The plastic nose of our inspection cart has a flat deck that people lean on. We need a support under its left half that takes a 50 N hand down to the steel below.

Measure from the front axle (y, rearward positive), the centreline (x) and the ground (z). The nose's skin is 3 mm thick; its underside is at z 529 at its rear edge, y 4, and falls 2.5° toward the front. The rear deck's skin starts there at the same height and needs something to lie on. The steel plate's top is at z 435.5, from x 95 to 279 and from y -10 to 62. Keep clear of the arm's collar, which reaches 119 mm from a vertical axis at x 0, y 4, and of a lamp in the nose's front, which lies from x 178 outward and reaches back to y -183. The nose's front edge starts to curve down at about y -210 on the centreline, and at about y -190 beside the lamp.

The support is fixed in the nose first, and the nose then slides on rearward. 20 a year.

The hand's load must go straight down, so a 3.5 mm web stands on the steel plate, 140 mm wide, from x 122 to 262. That clears the collar.

A rib of the same thickness runs forward from it at x 168, just inboard of the lamp, to y -205. It is deepest at the web, which it keeps upright. The foot only rests on the plate, so the rib is no cantilever: it spans 200 mm from the web to the nose's curved front, and a hand midway bends it most, with 50 × 200 / 4 = 2500 N mm. There it is 42 mm deep, and the stress is 2500 / (3.5 × 42² / 6) = 2.4 MPa. The rib is shallower toward the front, so a hand 50 mm from its front end stresses it most: 50 × 50 × 150 / 200 = 1875 N mm on a depth of 31 mm gives 1875 / (3.5 × 31² / 6) = 3.3 MPa, which is little for PA12. Flanges about 3 mm thick along both follow the skin's slope and give the adhesive an area to hold. The rear flange runs 14 mm past the nose's edge, and the rear deck lies on that lap.

The web's foot is 16 mm wide. Its rear edge has a ramp, 2 mm high over 5 mm, because the piece slides rearward onto the plate and would otherwise catch on it.

Web, rib and sloping flanges in one piece would need a costly mould for 20 a year. Printed in PA12 powder, it needs none.

The part in build123d (millimetres):

```python
"""Left nose rib. Bonded under the nose's deck. Its web stands on the pedestal's wing, its rib runs forward to the brow, and the rear deck's edge lies on its lap."""

import math
from functools import cache
from build123d import *

WALL = 3
BOND = 0.1
SEAM_Y = 4
BODY_HALF, DECK_Z, DECK_FALL, DECK_EDGE_R = 300, 532, 2.5, 32
NOSE_Y, NOSE_BULGE_Z, NOSE_BULGE_R, NOSE_PLAN_R = -250, 420, 420, 700
NOSE_TAPER, NOSE_CORNER_R, LIP_R = 2.5, 62, 14
UNDER_Z, UNDER_R, DRAFT = 302, 2300, 1
RIB_X, RIB_SPAN, RIB_T, SEAM_LAP = 168, (122, 262), 3.5, 14
SHOULDER_Z = 598
SHOULDER_H = 162.5
PEDESTAL_Z = SHOULDER_Z - SHOULDER_H


def sin(a):
    return math.sin(math.radians(a))


def cos(a):
    return math.cos(math.radians(a))


def tan(a):
    return math.tan(math.radians(a))


def outline(corners, plane=Plane.XY):
    """A face through corners (u, v), or (u, v, radius) where one is rounded."""
    with BuildSketch() as sketch:
        Polygon(*[c[:2] for c in corners], align=None)
        for u, v, radius in (c for c in corners if len(c) > 2):
            fillet(sketch.vertices().sort_by_distance((u, v, 0))[0], radius)
    return plane * sketch.face()


def across(corners, half=400):
    """The prism across the cart whose side view has these corners (y, z)."""
    return Solid.extrude(outline(corners, Plane.YZ.offset(-half)), (2 * half, 0, 0))


def block(x0, x1, y0, y1, z0, z1):
    return Solid.make_box(x1 - x0, y1 - y0, z1 - z0, Plane((x0, y0, z0)))


def bulge(front_y, centre_z, radius, inset):
    """All that lies behind a face which is curved both in plan and in side view."""
    axis_y = front_y + NOSE_PLAN_R
    with BuildPart() as part:
        with BuildSketch(Plane.YZ):
            with Locations((front_y + radius, centre_z)):
                Circle(radius - inset)
            with Locations((front_y + 150, centre_z - 50)):
                Rectangle(400, 560, mode=Mode.INTERSECT)
        revolve(axis=Axis((0, axis_y, 0), (0, 0, 1)), revolution_arc=100)
    return part.solid().rotate(Axis((0, axis_y, 0), (0, 0, 1)), -50)


@cache
def brow_body(inset):
    """The nose above the wheels."""
    back = SEAM_Y + 30
    half = [BODY_HALF - inset + (y - SEAM_Y) * tan(NOSE_TAPER) for y in (back, -300)]
    top = [DECK_Z - inset + (y - SEAM_Y) * tan(DECK_FALL) for y in (back, -300)]
    with BuildPart() as part:
        extrude(outline([(half[0], back), (-half[0], back), (-half[1], -300), (half[1], -300)]), amount=600, dir=(0, 0, 1))
        add(across([(back, 200), (back, top[0]), (-300, top[1]), (-300, 200)]), mode=Mode.INTERSECT)
        add(bulge(NOSE_Y, NOSE_BULGE_Z, NOSE_BULGE_R, inset), mode=Mode.INTERSECT)
        along = Vector(0, -cos(DRAFT), sin(DRAFT))
        add(Solid.make_cylinder(UNDER_R - inset, 500, Plane(Vector(0, SEAM_Y, UNDER_Z + UNDER_R) - along * 100, x_dir=(1, 0, 0), z_dir=along)), mode=Mode.INTERSECT)
        fillet([e for e in part.edges() if e.center().Y < -100 and e.bounding_box().size.Z > 100], NOSE_CORNER_R - inset)
        fillet([e for e in part.edges() if e.center().Y < 0 and e.bounding_box().min.Z > NOSE_BULGE_Z], DECK_EDGE_R - inset)
        fillet([e for e in part.edges() if e.center().Y < 0 and e.bounding_box().max.Z < UNDER_Z + 40], LIP_R - inset)
    return part.solid()


side = 1

(x0, x1), y, top, t = RIB_SPAN, SEAM_Y - 8, DECK_Z - WALL, RIB_T
foot = [(y - 6, PEDESTAL_Z), (y + 5, PEDESTAL_Z), (y + 10, PEDESTAL_Z + 2), (y + 10, PEDESTAL_Z + 4), (y - 6, PEDESTAL_Z + 4)]  # its ramp rides up on the wing
with BuildPart() as part:
    add([block(x0, x1, y - 14, SEAM_Y + SEAM_LAP, top - 20, top), block(RIB_X - 8, RIB_X + 8, NOSE_Y + 50, y, top - 20, top)])
    add(brow_body(WALL + 3), mode=Mode.SUBTRACT)
    add([block(x0, x1, y - t, y, PEDESTAL_Z, top), across([(y, PEDESTAL_Z + 30), (y, top), (NOSE_Y + 45, top), (NOSE_Y + 45, top - 30)], t / 2).translate((RIB_X, 0, 0))])
    extrude(outline(foot, Plane.YZ.offset(x0)), amount=x1 - x0, dir=(1, 0, 0))
    add(brow_body(WALL + BOND), mode=Mode.INTERSECT)
    if side < 0:
        mirror(about=Plane.YZ, mode=Mode.REPLACE)

result = part.part
```
